Eight free-turning rollers make up the rim of a robot wheel, and each needs a tread.

Wheel: radius 101.5 mm. The roller axes lie 79.5 mm from the wheel's axis and at 45 degrees to it. Together the treads must roll like a plain round wheel, within 0.2 mm.

Roller core: aluminium, 92 mm long. Its radius is 17 mm over the middle 32 mm and tapers to 12.7 mm at both ends. Each end has a 22 mm bearing seat, which must stay clean.

Room: the roller's supports stand 48 mm from its middle on each side.

Duty: one roller at a time carries up to 1.66 kN, on workshop floors with oil and swarf. The tread must grip, not mark the floor, and never creep on the core.

Number needed: 1,600 a year.

The wheel's roundness fixes the outside. Where a roller's end is lowest, its axis is farther from the wheel's axis, so the tread must be thinner there. An arc through 22 mm radius in the middle and 16.1 mm at the ends stays within about 0.1 mm of the wheel's circle, even where one roller hands over to the next.

That leaves 5 mm of tread in the middle and 3.4 mm at the ends, even enough to mould without thick spots. TPU grips, stands oil and wear, and does not mark like black rubber.

At 1,600 a year a small mould pays, and moulding the tread straight on the core saves gluing it on afterwards. The barrel is largest in the middle, so the mould parts there and both halves pull off along the axis. A spigot in each half sits in the bearing seat, which centres the core and keeps the seat clean. As the core tapers both ways, the tread cannot slide off endways. It could still creep round, for the core is smooth and TPU hardly sticks to bare aluminium. So before moulding, the core's outside must be grit-blasted and coated with a bonding primer for TPU on metal, with both bearing seats plugged.

The part in build123d (millimetres):

```python
"""Roller tyre."""

from build123d import *

ROLLER_R = 22
ROLLER_END_R = 16.1
ROLLER_L = 92
CORE_SHAPE = [(12.7, -ROLLER_L / 2), (17, -16), (17, 16), (12.7, ROLLER_L / 2)]


def roller_barrel(inside):
    """The half section of a roller's tread, from the given inner line out."""
    with BuildSketch(Plane.XZ) as section:
        with BuildLine():
            ThreePointArc((ROLLER_END_R, -ROLLER_L / 2), (ROLLER_R, 0), (ROLLER_END_R, ROLLER_L / 2))
            Polyline((ROLLER_END_R, -ROLLER_L / 2), *inside, (ROLLER_END_R, ROLLER_L / 2))
        make_face()
    return section.sketch


with BuildPart() as tyre:
    revolve(roller_barrel(CORE_SHAPE), Axis.Z)

result = tyre.part
```
